A 125 A supply connector is locked onto a power distribution board by a hand-turned ring, which stays on the inlet. Heights in mm are from the back of the inlet's flange.
- The ring turns freely on a neck of about 100 diameter.
- Behind it, twelve ribs reach out to 106 diameter and end at height 25.5. In front, a fixed flange of 110 diameter starts at 29 and ends at 32.
- This flange is fitted after the ring, from the front. It has two opposite notches, 31 wide and cut in to 101.2 diameter.
- The connector's nose is up to 100 in diameter. Its two opposite ramps are caught from in front at height 42.5, and tighten as the ring turns anticlockwise, seen from the front.
- A pull of 400 N on the coupled connector must not release it.
- Mud and rain, -20 to +40 °C.
- Quantity: 2,000 a year.

The ring has to stay captive, turn freely, and hold a connector against 400 N. It is injection moulded in PA6 V0, which is tough and doesn't corrode.

- **Rear flange:** 3 mm thick in a 3.5 mm gap, so it turns with 0.5 mm of play. Its 100.4 mm eye runs on the neck, and it hooks 4.8 mm behind the fixed flange.
- **Lugs:** two, 30 mm wide and 3 mm thick, at a radius of 51 mm. They clear the connector's nose by 1 mm and pass the fixed flange's notches at assembly. The leading end of each is bevelled by 1 mm over 4 mm, so it finds the ramp.
- **Strength:** each lug takes 200 N. At the tip, over 26 mm of full thickness, bending stress is 6 × 200 × 5.5 / (26 × 3²) = 28 MPa.
- **Openings:** the rear flange is cut away under both lugs, so that the mould forms their undersides without slides.
- **Grip:** twelve half-round ribs along the outside, standing 1.5 mm proud, so the ring is 123 mm across them. On a smooth 120 mm cylinder, a wet or muddy hand slips. The ribs start 3 mm from the rear, clear of the rounded edge, and taper toward it so that they leave the mould.

The part in build123d (millimetres):

```python
"""Inlet ring."""

from math import cos, radians, sin, tan
from build123d import *

DRAFT = 0.5
SLOPE = tan(radians(DRAFT))
PLAY = 0.2  # a side, between mouldings
LUG_T = 3
RING_EDGE = 2
RING_RIBS, RING_RIB_R = 12, 1.5
INLET_BARREL = 50  # radius of the neck, and of the largest connector's nose
INLET_WALL = 3
INLET_STEP = 25.5
INLET_NECK = 29
INLET_RING_D = 120
INLET_RING_TOP = 45.5
INLET_LUG_W = 30
INLET_LUG_R, INLET_LUG_LEAD = INLET_BARREL + 1, (4, 1)  # the lugs pass a 125 A connector's nose and lead in over its ramps


def polar(r, angle):
    return r * cos(radians(angle)), r * sin(radians(angle))


def outline(plane, *points):
    """A closed outline of straight lines on a plane."""
    with BuildSketch(plane) as sketch:
        with BuildLine():
            Polyline(*points, close=True)
        make_face()
    return sketch.sketch


def level(z):
    return Plane.XY.offset(z)


def edges_at(part, axis, value):
    """The edges that lie wholly in one plane across the axis."""
    return [e for e in part.edges() if all(abs((e @ t).dot(axis.direction) - value) < 1e-3 for t in (0, 0.3, 1))]


def peg(d, tip, root):
    """A round boss or cored hole along z: d across at the height tip, and wider by the draft toward the height root."""
    with BuildPart() as part:
        revolve(outline(Plane.XZ, (0, root), (d / 2 + abs(tip - root) * SLOPE, root), (d / 2, tip), (0, tip)), Axis.Z)
    return part.part


INLET_RING_LOW = (INLET_STEP + INLET_NECK - INLET_WALL) / 2


def inlet_lug_rooms():
    """What lies under the inlet ring's two lugs; it opens through the ring's rear flange."""
    face, half = INLET_RING_TOP - LUG_T, INLET_LUG_W / 2
    lean = 4 * (face - INLET_RING_LOW) * SLOPE
    with BuildPart() as part:
        for turn in (0, 180):
            side = outline(Plane.YZ.rotated((0, 0, turn)).offset(INLET_LUG_R - 6), (-half - lean, INLET_RING_LOW), (half + lean, INLET_RING_LOW),
                           (half, face + INLET_LUG_LEAD[1]), (half - INLET_LUG_LEAD[0], face), (-half, face))
            extrude(side, INLET_LUG_W, dir=(*polar(1, turn), 0))
        add(peg(INLET_RING_D - 2 * INLET_WALL - 1, INLET_RING_TOP, INLET_RING_LOW), mode=Mode.INTERSECT)
    return part.part


low, top, outer, w = INLET_RING_LOW, INLET_RING_TOP, INLET_RING_D / 2, INLET_WALL
lean, eye = (top - low) * SLOPE, INLET_BARREL + PLAY
with BuildPart() as part:
    revolve(outline(Plane.XZ, (eye, low), (outer - lean, low), (outer, top), (outer - w, top), (outer - w - lean, low + w), (eye, low + w)), Axis.Z)
    fillet(max(edges_at(part, Axis.Z, low), key=lambda e: e.length), RING_EDGE)
    # Ribs that a wet or muddy hand can turn
    with Locations((0, 0, low + w)):
        with PolarLocations(outer, RING_RIBS, 180 / RING_RIBS):
            Cone(RING_RIB_R - lean, RING_RIB_R, top - low - w, align=(Align.CENTER, Align.CENTER, Align.MIN))
    with BuildSketch(level(low)):
        Circle(outer - w + PLAY)
        Circle(INLET_LUG_R, mode=Mode.SUBTRACT)
        Rectangle(INLET_RING_D, INLET_LUG_W, mode=Mode.INTERSECT)
    extrude(amount=top - low)
    add(inlet_lug_rooms(), mode=Mode.SUBTRACT)

result = part.part
```
